This is the first reduction wheel in a servo, driven at 5.18:1 by an 11-tooth brass pinion of module 0.4, 20 degrees and profile shift 0.4, at a nominal 13.63 mm between centres; the motor's seat has 0.1 mm of play, so that distance varies. From the wheel's underside as datum, the next wheel begins at 2.5 mm and the driver's teeth run from -0.4 to 2.2 mm, with 11.8 mm of free radius round its axis. It is pressed on a hardened, knurled 4.48 mm stub, turns at 2,550 rpm in grease, passes 80 mN m at stall, and reaches the output through a further 50:1. Yearly need: 20,000.

The ratio gives 57 teeth, and a shift of -0.4 balances the pinion's. The wheel is then 23.3 mm over its tips.

Its tooth force is only 80 / 11.4 = 7 N, so brass is enough. It is turned, reamed and hobbed on its bore, which keeps the teeth true to the axis. Brass also lets the harder knurl of the stub bite into the 4.4 mm bore, with 0.08 mm of interference.

The varying centre distance matters more than strength. I cut the teeth 0.06 mm thin, so the mesh doesn't bind when the motor sits close. The slack this costs is 0.06 / 11.4 rad, or 0.3 degrees at the wheel, and the following 50:1 reduces it to 0.006 degrees at the output.

A plain disc 1.6 mm thick lies within the driver's teeth and leaves 0.9 mm to the next wheel. The bore has a lead-in at both ends, so either side can face the stub.

CAD program (FreeCAD, mm):

```python
"""First wheel."""

import math
import FreeCAD as App
import Part
from FreeCAD import Vector

SHIFT = 0.4
FAST_BACKLASH = 0.06  # wheel 1's teeth are thinner, since the motor's pilot has play in the deck


class Gear:
    def __init__(self, module, teeth, shift, backlash, pressure=20):
        self.module = module
        self.teeth = teeth
        self.shift = shift
        self.backlash = backlash
        self.pressure = pressure


WHEEL_1 = Gear(0.4, 57, -SHIFT, FAST_BACKLASH)
FACE_1 = 1.6
EDGE = 0.2
STUB_1 = 4.4


def turned(profile):
    """A round body from its half section of (diameter, z) points."""
    points = [Vector(d / 2, 0, z) for d, z in profile]
    section = Part.Face(Part.makePolygon(points + points[:1]))
    return section.revolve(Vector(0, 0, 0), Vector(0, 0, 1), 360)


def tip_d(gear):
    return gear.module * (gear.teeth + 2 + 2 * gear.shift)


def root_d(gear):
    return gear.module * (gear.teeth - 2.5 + 2 * gear.shift)


def flanks(gear):
    """Each involute tooth's two flanks as points from root to tip; the first tooth points along +x."""
    angle = math.radians(gear.pressure)
    base = gear.module * gear.teeth * math.cos(angle) / 2
    involute = lambda a: math.tan(a) - a
    half = lambda r: (math.pi / 2 + 2 * gear.shift * math.tan(angle) - gear.backlash / gear.module) / gear.teeth + involute(angle) - involute(math.acos(min(base / r, 1)))
    root = root_d(gear) / 2
    foot = root + 0.4 * gear.module
    rounding = [(root, 0.28 * gear.module), (root + 0.12 * gear.module, 0.12 * gear.module)]  # the root's fillet: radius, and width added
    flank = [(r, half(r) + more / r) for r, more in rounding + [(foot + (tip_d(gear) / 2 - foot) * k / 3, 0) for k in range(4)]]
    at = lambda r, a: Vector(r * math.cos(a), r * math.sin(a), 0)
    return [[[at(r, math.tau * k / gear.teeth + side * a) for r, a in flank] for side in (-1, 1)] for k in range(gear.teeth)]


def spline(points):
    curve = Part.BSplineCurve()
    curve.interpolate(points)
    return curve.toShape()


def arc(a, b):
    """The arc from a to b around the gear's axis."""
    return Part.Arc(a, (a + b).normalize() * a.Length, b).toShape()


def toothed(gear):
    """A gear's outline."""
    teeth = flanks(gear)
    edges = []
    for (rising, falling), (following, _) in zip(teeth, teeth[1:] + teeth[:1]):
        edges += [
            spline(rising),
            arc(rising[-1], falling[-1]),
            spline(falling[::-1]),
            arc(falling[0], following[0]),
        ]
    return Part.Face(Part.Wire(edges))


def bore_with_lead(diameter, length):
    return turned([(0, 0), (diameter + 2 * EDGE, 0), (diameter, EDGE), (diameter, length - EDGE), (diameter + 2 * EDGE, length), (0, length)])


gear = WHEEL_1
face = FACE_1
bore = STUB_1

part = toothed(gear).extrude(Vector(0, 0, face))
part = part.cut(bore_with_lead(bore, face))

result = part
Part.show(result)
```
